Positions are x forward from the robot's tail, y outward to the right from its middle, z up from the ground, in mm.

- Job: a fairing on the right fender of a firefighting robot, so that debris and water don't lie on the ledge beside the turret.
- Fender: flat at z 700, from y 414 to y 494, where it bends down. It ends in front at x 1327.
- Turret: its upright wall stands at y 410 and is lifted off upward. Keep 4 clear of it.
- Front end: closed by a separate flat plate, cut to suit. Its plane starts at x 1327, z 700 and leans back 0.6 for each 1 of height.
- Room: inside y 535, below z 1000, not behind x 483.
- Surroundings: half an hour at 1000 °C, hose water, knocks. No steady load.
- Number: 60 a year.

Nothing loads this fairing steadily, so 2 mm sheet is enough, cut by laser and folded on the brake. It is heat-resistant stainless 310S, because 304 scales fast above about 900 °C. One blank makes three flat faces, with 3 mm inside bends.

The side starts at the fender's edge, y 494, and leans in to y 468 at z 869. The top rises another 8 mm toward the turret, so that water runs outward. Its inner edge stops at y 414.3 on the upper face, because the sheet slopes and is cut square, so its underside reaches 0.3 mm nearer to the turret. The underside stands at y 414.0 and keeps the gap of 4 mm; with the upper face out to y 414, only 3.7 mm would be left. The rear face slopes forward from x 521 to about x 590, so there is no upright end to catch on things.

The rear face hangs on the side by a bend, and its corner with the top is left open for welding. The underside stays open, because the fender closes it. The lower edge stands 0.8 mm above the fender for the weld. The front edges follow the closing plate's slope.

CAD program (CadQuery, mm):

```python
"""Right cheek, in its place on the robot. Here y runs to the left, so the part lies at negative y."""

import math
import cadquery as cq

PANEL_T, PANEL_R = 2, 3
FENDER_Z = 700
FENDER_Y = 494
CREASE_Z = 635
NOSE_X = 1366
CHEEK_X, CHEEK_TOP_X, CHEEK_Y, CHEEK_Z, CHEEK_RISE = 521, 590, 468, 869, 8
CHEEK_SLOPE = 0.6
TURRET_Y = 410
TURRET_GAP = 4


def cheek_x(z):
    return NOSE_X - (z - CREASE_Z) * CHEEK_SLOPE


def folded(facets, toward, t=PANEL_T, r=PANEL_R):
    """Sheet folded to facets (corners of its one face; the metal lies to the side toward of the first facet).
    A facet hangs by a bend on the first earlier facet with which it shares an edge; a second shared edge is an open corner, to be welded."""
    rings = [[cq.Vector(p) for p in f] for f in facets]
    normal = lambda ring: sum((a.cross(b) for a, b in zip(ring, ring[1:] + ring[:1])), cq.Vector()).normalized()
    ends = lambda ring, k: (ring[k], ring[(k + 1) % len(ring)])
    same = lambda e, f: (e[0] - f[0]).Length + (e[1] - f[1]).Length < 1e-4
    face = lambda points: cq.Face.makeFromWires(cq.Wire.makePolygon(points, close=True))
    if normal(rings[0]).dot(cq.Vector(toward)) < 0:
        rings[0].reverse()
    backs, bends = [[0] * len(ring) for ring in rings], []
    for i, ring in enumerate(rings):
        if any(same(ends(ring, k), ends(other, m)) for other in rings[:i] for k in range(len(ring)) for m in range(len(other))):
            ring.reverse()
        shared = [(j, m, k) for j in range(i) for m in range(len(rings[j])) for k in range(len(ring)) if same(ends(ring, k)[::-1], ends(rings[j], m))]
        for count, (j, m, k) in enumerate(shared):
            a, b = ends(rings[j], m)
            angle = normal(rings[j]).getAngle(normal(ring))
            inward = normal(rings[j]).cross(normal(ring)).dot(b - a) < 0
            radius = r + t * inward
            backs[j][m] = backs[i][k] = (t * inward + 0.15 if count else radius) * math.tan(angle / 2)
            if not count:
                bends.append((j, m, i, k, math.degrees(angle), radius if inward else -radius))
    flats = []
    for ring, back in zip(rings, backs):
        n, ways = normal(ring), [(b - a).normalized() for a, b in zip(ring, ring[1:] + ring[:1])]
        flats.append([p + (ways[k] * back[k - 1] - ways[k - 1] * back[k]) * (1 / ways[k - 1].cross(ways[k]).dot(n)) for k, p in enumerate(ring)])
    solids = [cq.Solid.extrudeLinear(face(flat), normal(ring) * t) for flat, ring in zip(flats, rings)]
    for j, m, i, k, angle, radius in bends:
        (a, b), (d, c), n = ends(flats[j], m), ends(flats[i], k), normal(rings[j])
        way = (b - a).normalized()
        a, b = a + way * max(0, (c - a).dot(way)), b + way * min(0, (d - b).dot(way))
        center = a + n * radius
        solids.append(cq.Solid.revolve(face([a, b, b + n * t, a + n * t]), angle, center, center - way * math.copysign(1, radius)))
    return cq.Workplane(obj=solids[0].fuse(*solids[1:]).clean())


def make_left_cheek():
    # the top slopes and is cut square, so its underside reaches 0.3 nearer to the turret than its upper face
    wall, low, ridge = TURRET_Y + TURRET_GAP + 0.3, FENDER_Z + 0.8, CHEEK_Z + CHEEK_RISE
    face = [(CHEEK_X, FENDER_Y, low), (cheek_x(low), FENDER_Y, low), (cheek_x(CHEEK_Z), CHEEK_Y, CHEEK_Z), (CHEEK_TOP_X, CHEEK_Y, CHEEK_Z)]
    peak = (CHEEK_X + (CHEEK_TOP_X - CHEEK_X) * (ridge - low) / (CHEEK_Z - low), wall, ridge)
    return folded([face, [face[3], face[2], (cheek_x(ridge), wall, ridge), peak], [face[0], face[3], peak, (CHEEK_X, wall, low)]], (0, -1, 0))


result = make_left_cheek().mirror("XZ")
```
